Buyers pick our motors up by the cables. Each motor has two, side by side 9 mm apart, and each needs an anchor that takes a 50 N pull along the cable before it reaches the wires inside.

Take the flat seat on the motor's housing as datum. The cable has a round PVC jacket, 7 mm across, and its axis runs 6 mm above the seat. A groove crosses the seat at right angles to the cables, 3 mm wide and 1.5 deep. A plastic cover is screwed down over both cables. Its ceiling is 11.2 mm above the seat, and its pocket for the two anchors is 6.2 mm long and 18.3 wide, centred over the groove.

The anchor should also keep dust out round the cable and leave no rattle. That makes 40,000 a year, at up to 85 °C.

A loose grommet would grip a smooth jacket only by friction. This bush is moulded straight onto the cable in TPU, which fuses with the PVC, so the pull passes through the whole 7 mm bore.

The block is 6 mm long and 9.4 wide at the cable's axis, so two fill the pocket side by side. It is 11.6 mm high under an 11.2 mm ceiling. The cover therefore squeezes it by 0.4 mm, which closes the way for dust above and below and stops any rattle.

The width keeps dust out at the sides. They lean, so at the seat a pair of 9 mm blocks would be only 17.6 mm wide in the 18.3 mm pocket, and the squeeze would spread it by only about 0.3 mm. At 9.4 mm the pair is 18.4 mm wide at the seat and presses on the pocket's sides. At the cable's axis it is 18.8 mm wide, so the fitter pinches the two together by 0.5 mm as the cover goes on.

Underneath, a rib 2.8 mm wide and 1.4 deep stands in the housing's groove with 0.1 mm of play on each side. It is 8.4 mm long across the cable. At 50 N its root carries 50 / (2.8 × 8.4) = 2.1 MPa in shear; a pull test should confirm the bond.

The mould parts at the cable's axis, and the sides lean 1° away from it.

The model, in FreeCAD:

```python
"""Cable bush. Moulded onto a lead's jacket, with which it fuses. Its rib stands in the housing's groove; the cover (OUTLET) presses it down. The lead runs along X"""

import math

import FreeCAD as App
import Part
from FreeCAD import Vector

LEAD_IN = 0.3
ANCHOR_W, ANCHOR_DEPTH = 3, 1.5  # a groove across the seat takes the pull on the leads
OUTLET_H = 13
OUTLET_WALL = 1.8
LEAD_D = 7
LEAD_PITCH = 9
LEAD_HEIGHT = 6
BUSH_L = 6
BUSH_W = 9.4  # at the lead's axis; more than the pitch, so that two press on the sides of their pocket
BUSH_SQUEEZE = 0.4
BUSH_DRAFT = 1
ANCHOR_PLAY = 0.1
BUSH_H = OUTLET_H - OUTLET_WALL + BUSH_SQUEEZE


def rectangle(x0, x1, y0, y1, radius, z):
    """A wire at height z, with rounded corners."""
    centres = [
        Vector(x1 - radius, y1 - radius, z),
        Vector(x0 + radius, y1 - radius, z),
        Vector(x0 + radius, y0 + radius, z),
        Vector(x1 - radius, y0 + radius, z),
    ]
    arcs = [
        Part.ArcOfCircle(Part.Circle(c, Vector(0, 0, 1), radius), i * math.pi / 2, (i + 1) * math.pi / 2)
        for i, c in enumerate(centres)
    ]
    edges = []
    for i, arc in enumerate(arcs):
        following = arcs[(i + 1) % 4]
        edges.append(arc.toShape())
        edges.append(Part.LineSegment(arc.EndPoint, following.StartPoint).toShape())
    return Part.Wire(edges)


def drafted(sides, start, end, angle, end_r=0):
    """A prism from the rectangle at height start to height end, which narrows by the draft angle; end_r rounds its far edge."""
    x0, x1, y0, y1, radius = sides
    inset = abs(end - start) * math.tan(math.radians(angle))
    near = rectangle(x0, x1, y0, y1, radius, start)
    far = rectangle(x0 + inset, x1 - inset, y0 + inset, y1 - inset, radius - inset, end)
    prism = Part.makeLoft([near, far], True, True)
    if end_r:
        edges = [e for e in prism.Edges if all(abs(v.Z - end) < 1e-5 for v in e.Vertexes)]
        prism = prism.makeFillet(end_r, edges)
    return prism


block = (-BUSH_L / 2, BUSH_L / 2, -BUSH_W / 2, BUSH_W / 2, 0.5)
rib = (ANCHOR_PLAY - ANCHOR_W / 2, ANCHOR_W / 2 - ANCHOR_PLAY, LEAD_IN - LEAD_PITCH / 2, LEAD_PITCH / 2 - LEAD_IN, 0.5)

bush = drafted(block, LEAD_HEIGHT, BUSH_H, BUSH_DRAFT)
bush = bush.fuse(drafted(block, LEAD_HEIGHT, 0, BUSH_DRAFT))
bush = bush.fuse(drafted(rib, 0, ANCHOR_PLAY - ANCHOR_DEPTH, BUSH_DRAFT, LEAD_IN))
bush = bush.cut(Part.makeCylinder(LEAD_D / 2, 2 * BUSH_L, Vector(-BUSH_L, 0, LEAD_HEIGHT), Vector(1, 0, 0)))

result = bush.removeSplitter()
Part.show(result)
```
